A 424 kg spacecraft stands by eight feet on a thin conical shell. This ring joins them. Heights are in mm down from the plane under the feet.
- The shell's outside radius is 596 at that plane and shrinks by 0.1 per mm down; its edge is 2 below the plane. It is spun to this ring as its gauge, bonded, and only then drilled through the ring's holes for 96 rivets of 4 mm, 54 down.
- The feet reach out to a radius of 632. An M8 bolt passes each at radius 615, at 22.5° and every 45°. It is tightened to 15 kN; the worst foot pulls with 2.9 kN.
- Under each bolt hangs a catcher, 14 high, on two M4 screws, 20 to each side. It should not show from outside.
- Two gussets, 5 thick, are welded to this ring beside each bolt, 3.75° to each side of it and from 10 to 70 down.
- A 16 mm port goes through shell and ring, 50 down, at -135°.
- Stay within 1,400 across.
- One a year.

At 1.3 m across, a ring milled from plate would waste nearly all its metal. I roll a 6061 extrusion of the finished section in temper T4, close it with one butt weld, age it to T6, and drill and tap it in a jig.

The section has three legs. A 4 mm skirt follows the shell's cone with a 0.1 mm gap for adhesive and reaches 75 mm down, so the rivets sit well inside the bond. A 10 mm flange carries the feet. At its rim a 5 mm lip hangs to 28 mm below the top; the catchers end at 24, so it hides them.

A foot's pull acts 16 mm outside the skirt. Over the 60 mm of one foot, 2,900 × 16/(60 × 10²/6) = 46 MPa in the flange, which is modest even beside a weld. The 4 mm skirt alone would see 2,900 × 16/(60 × 4²/6) = 290 MPa, above the 240 MPa at which 6061-T6 may yield, so it needs the gussets. Two of them, 60 mm deep, take the same moment at 2,900 × 16/(2 × 5 × 60²/6) = 8 MPa.

The flange runs out to a radius of 655 mm, so catcher and nut have room inside the lip.

The ring is not machined after rolling, so its flatness under the feet must be measured, once the gussets are welded in.

CAD program (FreeCAD, mm):

```python
"""Upper ring. z points up, and the plane under the feet lies at z = 1110."""

import math
import FreeCAD as App
import Part
from FreeCAD import Vector

SKIRT_T = 4
BOND = 0.1
SHELL_R = 518
SHELL_Z = 330
SHELL_TAPER = 0.1
SHELL_LEAN = math.degrees(math.atan(SHELL_TAPER))
RING_R, RING_TOP, RING_T, RING_LIP, UPPER_SKIRT_Z, UPPER_RIVET_Z, UPPER_RIVETS = 655, 1110, 10, 28, 1035, 1056, 96
SKIRT_PORT_D = 16
SKIRT_PORT_Z = 1060
SKIRT_PORT_AT = -135
PYRO_D = 8
CATCHER_SCREW_U = 20
FOOT_BOLT_R = 615
CLEAR = {2: 2.4, 3: 3.4, 4: 4.5, 5: 5.5, 6: 6.6, 8: 9, 12: 13, 24: 25}


def pos(x, y, z):
    return App.Placement(Vector(x, y, z), App.Rotation())


def rot(axis, angle):
    return App.Placement(Vector(0, 0, 0), App.Rotation(axis, angle))


def above(points, z=0):
    return [pos(x, y, z) for x, y in points]


def shell_radius(z):
    return SHELL_R + (z - SHELL_Z) * SHELL_TAPER


def on_cone(r, z, lean, count, out=0, start=0):
    """Places round a cone, each with z along the outward normal."""
    return [rot(Vector(0, 0, 1), start + 360 * k / count) * pos(r, 0, z) * rot(Vector(0, 1, 0), 90 + lean) * pos(0, 0, out) for k in range(count)]


def turned(*outline):
    """Revolves an outline of (radius, z) about Z."""
    points = [Vector(r, 0, z) for r, z in outline]
    section = Part.Face(Part.makePolygon(points + points[:1]))
    return section.revolve(Vector(0, 0, 0), Vector(0, 0, 1), 360)


def drill(shape, spots, d, depth):
    hole = Part.makeCylinder(d / 2, depth, Vector(0, 0, -depth))
    return shape.cut([hole.transformed(spot.toMatrix()) for spot in spots])


SHELL_SLANT = 1 / math.cos(math.radians(SHELL_LEAN))
UPPER_RIVET_SPOTS = on_cone(shell_radius(UPPER_RIVET_Z), UPPER_RIVET_Z, SHELL_LEAN, UPPER_RIVETS, BOND + SKIRT_T, 180 / UPPER_RIVETS)
SKIRT_PORT_SPOT = on_cone(shell_radius(SKIRT_PORT_Z), SKIRT_PORT_Z, SHELL_LEAN, 1, BOND + SKIRT_T, SKIRT_PORT_AT)[0]
FOOT_BOLT_SPOTS = [rot(Vector(0, 0, 1), 22.5 + 45 * k) * pos(0, -FOOT_BOLT_R, RING_TOP) for k in range(8)]  # y points at the ring's axis
CATCHER_SCREWS = [(way * CATCHER_SCREW_U, 0) for way in (-1, 1)]
CATCHER_SPOTS = [at * spot for at in FOOT_BOLT_SPOTS for spot in above(CATCHER_SCREWS)]


def skirt(z, outer):
    """A point of a ring's skirt, which is bonded over the interstage shell."""
    return shell_radius(z) + (BOND + outer * SKIRT_T) * SHELL_SLANT, z


UPPER_RING = [skirt(UPPER_SKIRT_Z, 0), skirt(UPPER_SKIRT_Z, 1), skirt(RING_TOP - RING_T, 1), (RING_R - 5, RING_TOP - RING_T), (RING_R - 5, RING_TOP - RING_LIP), (RING_R, RING_TOP - RING_LIP), (RING_R, RING_TOP), skirt(RING_TOP, 0)]

ring = turned(*UPPER_RING)
ring = drill(ring, [spot * pos(0, 0, 1) for spot in UPPER_RIVET_SPOTS], 4.1, SKIRT_T + 2)
ring = drill(ring, [SKIRT_PORT_SPOT * pos(0, 0, 1)], SKIRT_PORT_D, SKIRT_T + 2)
ring = drill(ring, FOOT_BOLT_SPOTS, CLEAR[PYRO_D], RING_T)
ring = drill(ring, CATCHER_SPOTS, 4, RING_T)

result = ring
Part.show(result)
```
